An air cylinder's piston carries one of these on each side. Near the end of the stroke it enters a seal in the end cap and traps the exhaust, which slows the piston over about 20 mm.

Take the piston's face as datum, outward positive. The 19.97 mm rod has its shoulder at 6 mm, and a 14.98 mm stud runs from there through the piston. The shoulder bears on diameters 15.6 to 19.4 mm and clamps the sleeve to the piston with 17.9 kN. A plastic washer, 4 mm thick with a 21.7 mm bore, must be held against the piston's face.

With the piston home, the cap's seal, made for a 25 mm shaft, has its lip at 5.9 mm. Behind the seal the cap's cavity is 30 mm wide, and it narrows at 34 mm. Speed is 0.5 m/s, pressure 10 bar. Make 40,000 a year.

The sleeve slips over the rod and is held by its own flange, 6 mm thick with a 15.2 mm hole, between the rod's shoulder and the piston. The shoulder bears on 104 mm², so 17.9 kN gives about 173 MPa. 6061-T6 takes that, at about 276 MPa yield.

The outside is 25 mm for the seal. It ends 29 mm from the piston, with the last 3 mm tapered to 23 mm so that it enters the lip without cutting it. Full diameter ends at 26 mm, which leaves 20.1 mm of cushion past the lip, and the nose stays 5 mm short of the cavity's step.

Next to the piston a neck, 22 by 4 mm, takes the washer with 0.3 mm of grip. The 25 mm shoulder holds it captive. The bore is 20.05 mm over the rod. Turning outside and bore in one chucking keeps the sleeve central in its seal.

CAD program (FreeCAD, mm):

```python
"""Cushion sleeve."""

import FreeCAD as App
import Part
from FreeCAD import Vector

EDGE = 0.3  # broken edges
BUFFER_L = 4
SPEAR_D, SPEAR_L, SPEAR_BORE, SPEAR_FLANGE, SPEAR_HOLE = 25, 29, 20.05, 6, 15.2  # cushion sleeve
SPEAR_NOSE_D, SPEAR_NOSE_L, SPEAR_NECK_D = 23, 3, 22  # the neck holds the buffer captive


def section(*corners):
    """Half section of a round piece, from (diameter, z) corners."""
    points = [Vector(d / 2, 0, z) for d, z in corners]
    return Part.Face(Part.makePolygon(points + points[:1]))


SPEAR_OUTSIDE = [(SPEAR_NOSE_D, SPEAR_L), (SPEAR_D, SPEAR_L - SPEAR_NOSE_L), (SPEAR_D, BUFFER_L)]
SPEAR_NECK = [(SPEAR_NECK_D - 2 * EDGE, 0), (SPEAR_NECK_D, EDGE), (SPEAR_NECK_D, BUFFER_L)]
SPEAR_INSIDE = [(SPEAR_BORE + 2 * EDGE, SPEAR_L), (SPEAR_BORE, SPEAR_L - EDGE), (SPEAR_BORE, SPEAR_FLANGE), (SPEAR_HOLE, SPEAR_FLANGE)]

sleeve = section(*SPEAR_NECK, *SPEAR_OUTSIDE[::-1], *SPEAR_INSIDE, (SPEAR_HOLE, 0)).revolve(Vector(0, 0, 0), Vector(0, 0, 1), 360)

result = sleeve
Part.show(result)
```
